In a teleoperation arm, the shoulder-lift and elbow joints each turn on two 6801 bearings (12 x 21 x 5) inside a plastic link. The link's bore is too rough for a bearing fit, so this part goes between them. Datum: the face of the shaft's flange that is away from the bearings, measured along the axis. The flange is 27 across and 3 thick, and turns beside this part's end.

- The bearings lie from 3.6 to 8.6 and from 18.6 to 23.6. They are already on the shaft when this part slides over them, and their outer rings are then fixed in it with retaining compound.
- The link's pocket is 23.3 across at its floor, which lies at 25 and has a 14.6 mm hole in it. The elbow's pocket is straight; the shoulder's is moulded with draft and widens to 23.7 at the mouth. The part is bonded in with epoxy.
- A drag washer, 14 across, presses through that hole with 25 N and rubs as the joint turns. The shaft is 8 mm there.
- Each bearing sees up to 880 N.
- Needed: 800 a year.

The sleeve gives the bearings an accurate seat that doesn't depend on the plastic. It is turned from 6061-T6 bar, with the bore and the stop for the bearings cut in line.

Outside it is 23 mm, which leaves 0.3 mm of play in the pocket for epoxy, and up to 0.7 mm at the mouth of the shoulder's. The bore is 21.02 mm, so the rings slide in with room for the compound. That leaves a wall of about 1 mm, which is enough because the pocket backs it all round. The pressure on the plastic is 880 / (23 x 5) = 7.7 MPa.

At the far end a 1.4 mm lip stops the outer ring. It reaches in to a 10 mm bore, so the drag washer has a flat metal face to rub on. The lip would also touch the turning inner ring, so its inside is relieved by 0.4 mm up to 18.5 mm across. Chamfers at both ends ease assembly.

The model, in CadQuery:

```python
"""Sleeve 6801."""

import cadquery as cq

BEARINGS = {"6802": (15, 24, 5), "6702": (15, 21, 4), "6801": (12, 21, 5), "MR148": (8, 14, 4)}
HINGE_SEAT = 3.6
SLEEVE_LIP = 1.4
SEAT_LONG = {"6801": 20, "MR148": 13.5}  # 13 N m at the shoulder lift puts 870 N on each 6801 (C0 1040 N), 2.6 N m at the wrist 275 N on each MR148 (C0 385 N)
SLEEVE_WALL = 1
LIP_RELIEF = (2.5, 0.4)
RING_PLAY = 0.02
HINGE_LIP_D = 10
SEAT_END = {bearing: HINGE_SEAT + long for bearing, long in SEAT_LONG.items()}
LIP_END = {bearing: end + SLEEVE_LIP for bearing, end in SEAT_END.items()}


def turned(outline):
    """A solid of revolution about z through (diameter, z) corners."""
    return (
        cq.Workplane("XZ")
        .polyline([(d / 2, z) for d, z in outline])
        .close()
        .revolve(360, (0, 0), (0, 1))
    )


def sleeve_d(bearing):
    return BEARINGS[bearing][1] + 2 * SLEEVE_WALL


def make_sleeve(bearing):
    """A bending joint's bearing seat and lip. z runs along the axis from the datum towards the bearings."""
    d, end, lip = sleeve_d(bearing), SEAT_END[bearing], LIP_END[bearing]
    seat, relief = BEARINGS[bearing][1] + RING_PLAY, BEARINGS[bearing][1] - LIP_RELIEF[0]
    return turned([(d, HINGE_SEAT), (d, lip - 0.3), (d - 0.6, lip), (HINGE_LIP_D, lip), (HINGE_LIP_D, end + LIP_RELIEF[1]), (relief, end + LIP_RELIEF[1]), (relief, end),
                   (seat, end), (seat, HINGE_SEAT + 0.3), (seat + 0.6, HINGE_SEAT)])


result = make_sleeve("6801")
```
